In our pipette a brass spindle pushes a thin steel piston down, and a spring lifts both again. I need the piece that joins the three.

Take the spindle's lower end face as datum. The face is flat out to 5.4 mm diameter and has a central socket, 3 mm wide and 4 mm deep, with a 3.8 mm mouth. The piston is 4 mm in diameter and its top lies 1.5 mm below the datum. The return spring, 6.2 mm outside and 5 mm inside, bears upward 6 mm below the datum.

The piece travels in a tube whose bore is 7.5 mm at its narrowest. The spring pushes with up to 8.8 N, and the piston's seal drags with about 2 N either way. The spindle also turns against the piece when the volume is set, and the whole setting torque may not exceed 50 N mm.

Piston and piece are fitted blind, from below. The piston is greased. Quantity: 100,000 a year.

Three things meet in this piece: a push from above, a spring from below and a spindle that turns on top. Acetal slides easily on brass. At 8.8 + 2 N, a friction coefficient of 0.2 and a mean radius of 2.3 mm, the face adds at most about 5 N mm to the setting torque. Injection moulding forms it with a straight pull.

The piston is pressed into a blind bore of 3.9 mm, 4.5 mm deep. The 0.1 mm of interference only has to hold the seal's 2 N on the way up. On the way down the bore's floor pushes the piston.

The underside is 7 mm across, so the whole spring end rests on it, and it still clears the tube.

A 2.8 mm pip centres the piece in the spindle's socket. It is 3 mm long in a 4 mm socket, so the flat shoulder takes the load. The pip narrows to 1.4 mm at its end, which finds the 3.8 mm mouth even when 1.2 mm off centre.

CAD program (FreeCAD, mm):

```python
"""Piston head. Seats the return spring; its pointed pip centres it in the spindle

z = 0 is the underside, on which the spring bears; the spindle's end face, the brief's datum, lies at z = 6
"""

import FreeCAD as App
import Part
from FreeCAD import Vector
from math import radians, tan

DRAFT = 0.55
FIT = 0.1
PISTON_D = 4
SOCKET_D = 3
HEAD_D = 7
HEAD_H = 6
HEAD_GRIP = 4.5
CHAMFER = 0.4


def lean(height):
    """What a drafted wall moves over this height."""
    return height * tan(radians(DRAFT))


def profile(*points):
    """A closed outline on XZ, the half section of a round piece."""
    corners = [Vector(x, 0, z) for x, z in points]
    return Part.Face(Part.makePolygon(corners + corners[:1]))


r, pip, bore = HEAD_D / 2, SOCKET_D / 2 - FIT, PISTON_D / 2 - 0.05
head = profile((bore, 0), (r, 0), (r - lean(HEAD_H), HEAD_H - CHAMFER), (r - CHAMFER, HEAD_H), (pip, HEAD_H), (pip, HEAD_H + 1.5),
               (pip - 0.7, HEAD_H + 3), (0, HEAD_H + 3), (0, HEAD_GRIP), (bore, HEAD_GRIP)).revolve(Vector(0, 0, 0), Vector(0, 0, 1), 360)

result = head
Part.show(result)
```
